This is the outboard half of the folding joint in a drone's arm. Datum: the arm's axis at the stop plane; z runs outboard, x down.

The inboard half meets it at z = 0. That half has a fork 7.2 mm wide, whose floor lies at z = −5.45, and a 4 mm pin, 18 long, across the arm at x = 11.5, z = 0. The arm folds 90° down about it. The fork's cheeks are rounded to 4 mm about the pin, so they stand 4 mm past z = 0.

A locking sleeve of 34 mm bore slides over both halves from inboard and tightens on you with a 20° cone (half angle), which opens to 36.8 mm diameter at z = 15.

Outboard comes the arm's tube, 25 mm outside, with its end at z = 17. Two 4.5 mm leads and one of 2.5 mm pass through the middle and bend when it folds.

The rotor, 283 mm out, lifts with up to 162 N. Weather and dust; 240 a year.

Thrust gives 162 x 0.283 = 46 N m at the joint, and it lifts the arm. With the pin below the axis, that closes the faces above it, so I leave a broad stop face there and cut only the lower side to a tongue. The tongue is 7 mm wide in the 7.2 mm fork and rounded to 4 mm about the pin. The pin is tight here, in a 3.98 mm hole.

Most of the piece is round, so it is turned from 6061-T6 and then milled. A 33.9 mm spigot fills the sleeve's bore, and the matching cone behind it takes the sleeve's push. That push runs outboard, so it is the thrust, not the sleeve, that closes the stop face.

The tube is bonded 40 mm deep in a 25.2 mm seat, with a 3.3 mm hole for a blind rivet as a second hold. The socket is 28 mm outside; alone it would see 43 N m / 741 mm³ = 58 MPa. The leads pass a 13 mm bore, whose edge at the stop plane is broken by 0.8 mm. The cuts beside the tongue start at x = 7. From x = 2 they would open the bore and leave sharp edges in it, along the tongue and at z = 5.45, where the leads bend over them. From 7 they leave at least √(7² + 3.5²) - 6.5 = 1.3 mm of wall round the bore, or 0.5 mm at its broken edge, and clear the fork's cheeks, which begin at 11.5 - 4 = 7.5, by 0.5 mm. They are milled from the sides, and may keep a cutter's radius of 3 mm in the corner at z = 5.45. Anodising guards the rubbing faces.

CAD program (FreeCAD, mm):

```python
"""Outer hinge. The tongue, in which the pin is tight."""

import math
import FreeCAD as App
import Part
from FreeCAD import Vector

LEAD_IN = 0.5
TUBE_D = 25
GLUE_SEAT = TUBE_D + 0.2
SOCKET_D = 28
SOCKET_DEPTH = 40
OUTER_HINGE_L = 57
SPIGOT_D = 33.9
FLANGE_L = 15
SLEEVE_D = 42
CONE_AT, CONE_ANGLE, CONE_LAND = 11, 20, 1.5  # the sleeve tightens on a cone of the outer half
CONE_SLOPE = math.tan(math.radians(CONE_ANGLE))
CONE_R = SPIGOT_D / 2 + CONE_SLOPE * (FLANGE_L - CONE_AT)
CABLE_BORE, CABLE_EDGE = 13, 0.8  # its edge is broken at the stop plane
PIN_D = 4
PIN_DROP = 11.5
KNUCKLE_R = 4
TONGUE_W = 7
LAP_X = 7  # the cuts beside the tongue start here, clear of the bore, so that the leads meet no edge of theirs
PIN_FIT = PIN_D - 0.02
STOP_DEPTH = SPIGOT_D / 2 - PIN_DROP  # the folded arm lies against the floor of the fork
RIVET_HOLE = 3.3
RIVET_BACK = 8
OUTER_HINGE = [
    (CABLE_BORE / 2, -KNUCKLE_R), (SPIGOT_D / 2, -KNUCKLE_R), (SPIGOT_D / 2, CONE_AT), (CONE_R, FLANGE_L), (CONE_R, FLANGE_L + CONE_LAND, LEAD_IN),
    (SOCKET_D / 2, FLANGE_L + CONE_LAND), (SOCKET_D / 2, OUTER_HINGE_L, 0.3),
    (GLUE_SEAT / 2, OUTER_HINGE_L, LEAD_IN), (GLUE_SEAT / 2, OUTER_HINGE_L - SOCKET_DEPTH), (CABLE_BORE / 2, OUTER_HINGE_L - SOCKET_DEPTH, 1)]
UP = Vector(0, 0, 1)
FORE = Vector(0, 1, 0)
LEFT = Vector(-1, 0, 0)


def block(x0, x1, y0, y1, z0, z1):
    corner = Vector(min(x0, x1), min(y0, y1), min(z0, z1))
    return Part.makeBox(abs(x1 - x0), abs(y1 - y0), abs(z1 - z0), corner)


def chamfered(outline):
    """A turned outline as plain corners."""
    points = []
    for k, (r, z, *edge) in enumerate(outline):
        if not edge:
            points.append((r, z))
            continue
        for other in (outline[k - 1], outline[(k + 1) % len(outline)]):
            share = edge[0] / math.dist((r, z), other[:2])
            points.append((r + (other[0] - r) * share, z + (other[1] - z) * share))
    return points


def half_section(outline):
    points = [Vector(r, 0, z) for r, z in chamfered(outline)]
    return Part.Face(Part.makePolygon(points + points[:1]))


section = half_section(OUTER_HINGE)
hinge = section.revolve(Vector(0, 0, 0), UP, 360)

# everything below the stop plane goes, except the knuckle
knuckle = Part.makeCylinder(KNUCKLE_R, 2 * SLEEVE_D, Vector(PIN_DROP, -SLEEVE_D, 0.01), FORE)
below = block(-SLEEVE_D / 2, SLEEVE_D / 2, -SLEEVE_D, SLEEVE_D, -KNUCKLE_R, 0)
hinge = hinge.cut(below.cut(knuckle))

for side in (-1, 1):
    hinge = hinge.cut(block(LAP_X, SLEEVE_D, side * TONGUE_W / 2, side * SLEEVE_D, -KNUCKLE_R, STOP_DEPTH))

hinge = hinge.cut(Part.makeCone(CABLE_BORE / 2 + CABLE_EDGE, CABLE_BORE / 2, CABLE_EDGE))
hinge = hinge.cut(Part.makeCylinder(PIN_FIT / 2, SLEEVE_D, Vector(PIN_DROP, -SLEEVE_D / 2, 0), FORE))
hinge = hinge.cut(Part.makeCylinder(RIVET_HOLE / 2, SOCKET_D, Vector(0, 0, OUTER_HINGE_L - RIVET_BACK), LEFT))

result = hinge.removeSplitter()
Part.show(result)
```
